- One of two folding blades on a drone rotor that turns clockwise seen from above.
- Datum: the blade's pivot axis; the rotor axis is 5.7 inboard.
- Hub: a 2.6 pin between two plates 2.4 apart. A boss of 4.7 diameter stands on the rotor axis between the plates.
- The blade swings freely on the pin, 88° back or forward for stowing, and spin throws it straight.
- The next rotor's axis is 121 away, with blades of the same reach.
- Lift: 0.14 N per blade in hover, 0.19 N at full power, at up to 8,200 rpm.
- It hits furniture and floors in a beginner's hands.
- 800,000 a year.

A beginner's blade should bend and spring back, so I choose polypropylene, injection-moulded. Low density helps too: at about 0.5 g with its centre about 26 mm from the rotor axis, the blade pulls 0.0005 × 0.026 × 859² = 9.6 N at 8,200 rpm. The eye, 6.2 over a 2.8 bore and 2.2 high, carries that on 7.5 mm², under 2 MPa.

The tip lies 48.3 from the pivot, 54 from the rotor axis, which leaves 13 mm to the next rotor. The chord is widest near the root, about 14 mm, and narrows to 7.6. Pitch falls from about 17° to 12° because the tip moves faster. The section is cambered and thins from about 1.2 to 0.85, with edges of about 0.55 that fill in the mould and aren't sharp.

The eye has 0.2 of play on its pin and between the plates. A flat on its inboard side keeps the gate mark off the hub's boss.

The part in FreeCAD (millimetres):

```python
"""Blade B."""

import FreeCAD as App
import Part
from FreeCAD import Vector
from math import acos, cos, sqrt, tan

GATE_ROOM = 0.4
EYE_D = 6.2
EYE_BORE = 2.8
EYE_HEIGHT = 2.2
BLADE_PLAN = [(4.4, 3.6, 1), (4.4, -4.6, 1.5), (11.2, -8.1, 4), (48.3, -3.7, 1.2), (48.3, 3.9, 1.2), (10.5, 6, 8)]
BLADE_ROWS = [(-4, (7.1, 2.6), (-10.3, -3), 1.1, 1.3), (49, (4.1, 3.3), (-3.9, 1.6), 0.25, 0.85)]
BLADE_EDGE = 0.55


def outline(corners, z=0.0):
    """A closed wire at height z through corners (x, y, radius)."""
    points = [Vector(c[0], c[1], z) for c in corners]
    ways = [(b - a).normalize() for a, b in zip(points, points[1:] + points[:1])]
    edges, ends = [], []
    for k, corner in enumerate(corners):
        into, out = ways[k - 1], ways[k]
        point, radius = points[k], corner[2]
        half_turn = acos(into.dot(out)) / 2
        middle = point + (out - into).normalize() * (radius * (1 / cos(half_turn) - 1))
        reach = radius * tan(half_turn)
        ends.append((point - into * reach, middle, point + out * reach))
    for k, (start, middle, end) in enumerate(ends):
        edges.append(Part.Arc(start, middle, end).toShape())
        edges.append(Part.LineSegment(end, ends[(k + 1) % len(ends)][0]).toShape())
    return Part.Wire(edges)


def prism(corners, z0, z1):
    """The outline at z0, drawn to z1."""
    return Part.Face(outline(corners, z0)).extrude(Vector(0, 0, z1 - z0))


def blade_arc(row, lift, swell):
    """Three points of a section's camber line, raised by lift at the edges and by swell in the middle."""
    x, (y0, z0), (y1, z1), camber, _ = row
    return Vector(x, y0, z0 + lift), Vector(x, (y0 + y1) / 2, (z0 + z1) / 2 + camber + swell), Vector(x, y1, z1 + lift)


mirrored = True

sections = []
for row in BLADE_ROWS:
    top, bottom = (blade_arc(row, way * BLADE_EDGE / 2, way * row[-1] / 2) for way in (1, -1))
    sections.append(Part.Wire([
        Part.Arc(*top).toShape(),
        Part.LineSegment(top[2], bottom[2]).toShape(),
        Part.Arc(*bottom[::-1]).toShape(),
        Part.LineSegment(bottom[0], top[0]).toShape(),
    ]))
blade = Part.makeLoft(sections, True, True).common(prism(BLADE_PLAN, -6, 6))

# The round eye, flat at the gate, with a round-ended tang into the blade
eye_r = EYE_D / 2
flat_x = -eye_r + GATE_ROOM
flat_y = sqrt(eye_r**2 - flat_x**2)
tang_r = 5 / 2
tang_tip = 3.1 + 10.6 / 2
tang_x = sqrt(eye_r**2 - tang_r**2)
a, b = Vector(flat_x, -flat_y, 0), Vector(tang_x, -tang_r, 0)
c, d = Vector(tang_tip - tang_r, -tang_r, 0), Vector(tang_tip - tang_r, tang_r, 0)
e, f = Vector(tang_x, tang_r, 0), Vector(flat_x, flat_y, 0)
profile = Part.Wire([
    Part.Arc(a, Vector(0, -eye_r, 0), b).toShape(),
    Part.LineSegment(b, c).toShape(),
    Part.Arc(c, Vector(tang_tip, 0, 0), d).toShape(),
    Part.LineSegment(d, e).toShape(),
    Part.Arc(e, Vector(0, eye_r, 0), f).toShape(),
    Part.LineSegment(f, a).toShape(),
])
eye = Part.Face(profile).extrude(Vector(0, 0, EYE_HEIGHT))
eye = eye.cut(Part.makeCylinder(EYE_BORE / 2, EYE_HEIGHT + 2, Vector(0, 0, -1)))

body = blade.fuse(eye).removeSplitter()
if mirrored:
    body = body.mirror(Vector(0, 0, 0), Vector(0, 1, 0))

result = body
Part.show(result)
```
